Each arm of a humanoid robot starts at an actuator in the side of the chest. Design the wall that holds it. Datum: the arm's axis, in the plane of the torso's side edges; heights up, widths fore and aft.
- Actuator, from inside: 57 mm across, pilot 38 mm, six M3 threads on a 50 mm circle, output face 5 mm out from its front face. The arm's foot turns from 8 mm out.
- Chest and back plates: M4 threads in their edges at ±64 mm, heights −21, −10, 1, 12 and 23.
- Top deck: M3 threads at ±12 and ±42 mm, height 32. The torso ends at 35.
- An 8 mm cable has to get out to the arm beside the actuator.

The arm twists with 27 N m at peak, and tilts the wall with about 9 N m when raised sideways with its load, or with 27 N m when the drive that raises it pushes at its peak. Dry; 100 a year.

The output stands 5 mm out, so the wall must be thinner than that if the output is to stay proud. At 4 mm, M3 heads reach 7 mm and clear the arm's foot by 1.

It is a flat plate, 136 × 66 mm, in 6061-T6. I mill it because the 38.06 mm pilot bore centres the arm and must sit true to the screw holes; a laser's edge is less sure there.

Ten M4 screws go into the chest and back plates and four M3 into the deck, so three edges are held. That is what stiffens a thin wall against the tilt. At 27 N m, the deck and the 9 mm strips under the slots take it as a pair of forces 58.5 mm apart: 460 N, or 230 N a strip. Over the 14 mm from a slot's middle to the chest or back plate, that bends a strip with 230 × 14/(9 × 4²/6) = 134 MPa, about half of 6061-T6's yield strength. The 27 N m of twist lies in the plate's own plane, where it is strong: each of the six M3 screws sees 27/(6 × 0.025) = 180 N.

A slot 10 mm wide and 46 long on either side of the actuator passes the 8 mm cable. With both slots, the same plate fits left and right.

The part in build123d (millimetres):

```python
"""Shoulder plate. y counts up from the underside of the torso's floor, so the arm's axis is at y = 203; z = 0 is the inner face."""

import math
from build123d import *

WAIST_Z, SHOULDER_Z, DECK_Z = 830, 1034, 1069
CLEAR = {3: 3.4, 4: 4.5, 5: 5.5, 8: 9}
COUNTERBORE = {3: 6, 4: 7.5, 5: 9}
LEAD_IN = 0.5
PILOT_PLAY = 0.06
SMALL_PILOT_D = 38
SMALL_MOUNT_PCD = 50
SMALL_PLATE = 4
FLOOR_Z = WAIST_Z + 1
TORSO_H = DECK_Z - FLOOR_Z
TORSO_IN = 60
PLATE_T = 8
SIDE_T = 4
TORSO_OUT, EDGE_Y = TORSO_IN + PLATE_T, TORSO_IN + PLATE_T / 2
SHOULDER_LOW, SHOULDER_SCREWS, SHOULDER_SLOT = 172, [182 + 11 * k for k in range(5)], (46, 10, 46)  # slot: place, width, length
DECK_T = 6
DECK_SCREWS = (-42, -12, 12, 42)
DOWN = (Align.CENTER, Align.CENTER, Align.MAX)
FLIP = Rot(180, 0, 0)
SUB = Mode.SUBTRACT


def polar(r, angle):
    return r * math.cos(math.radians(angle)), r * math.sin(math.radians(angle))


def bolt_circle(pcd, count, phase=0):
    return [polar(pcd / 2, phase + 360 * k / count) for k in range(count)]


SMALL_MOUNT = bolt_circle(SMALL_MOUNT_PCD, 6)


def holes(d, depth, points=((0, 0),), z=0, face=Location()):
    with Locations(*[face * Pos(x, y, z) for x, y in points]):
        Cylinder(d / 2, depth, align=DOWN, mode=SUB)


def seat(d, depth, z=0, face=Location()):
    """A bore with a lead-in."""
    holes(d, depth, z=z, face=face)
    with Locations(face * Pos(0, 0, z)):
        Cone(d / 2 - LEAD_IN, d / 2 + LEAD_IN, 2 * LEAD_IN, align=DOWN, mode=SUB)


def outline(points, radius=0):
    """A polygon with rounded corners; radius is one for all, or one for each."""
    with BuildSketch() as sketch:
        with BuildLine():
            Polyline(*points, close=True)
        make_face()
        for (x, y), r in zip(points, radius if isinstance(radius, list) else [radius] * len(points)):
            if r:
                fillet(sketch.vertices().sort_by_distance((x, y, 0))[0], r)
    return sketch.sketch


def small_mounting(face, thickness=SMALL_PLATE):
    seat(SMALL_PILOT_D + PILOT_PLAY, thickness, face=face * FLIP)
    holes(CLEAR[3], thickness, SMALL_MOUNT, thickness, face)
    if thickness > SMALL_PLATE:
        holes(COUNTERBORE[3], thickness - SMALL_PLATE, SMALL_MOUNT, thickness, face)


def edge_screws(heights):
    return [(x, y) for x in (-EDGE_Y, EDGE_Y) for y in heights]


SHOULDER_H = SHOULDER_Z - FLOOR_Z
DECK_HOLES = [(x, TORSO_H - DECK_T / 2) for x in DECK_SCREWS]

place, width, length = SHOULDER_SLOT
with BuildPart() as plate:
    extrude(outline([(-TORSO_OUT, SHOULDER_LOW), (TORSO_OUT, SHOULDER_LOW), (TORSO_OUT, TORSO_H), (-TORSO_OUT, TORSO_H)], [3, 3, 0, 0]), SIDE_T, dir=(0, 0, 1))
    small_mounting(Pos(0, SHOULDER_H))
    with BuildSketch():
        with Locations((-place, SHOULDER_H + 1), (place, SHOULDER_H + 1)):
            SlotOverall(length, width, rotation=90)
    extrude(amount=SIDE_T, mode=SUB)
    holes(CLEAR[4], SIDE_T, edge_screws(SHOULDER_SCREWS), SIDE_T)
    holes(CLEAR[3], SIDE_T, DECK_HOLES, SIDE_T)

result = plate.part
```
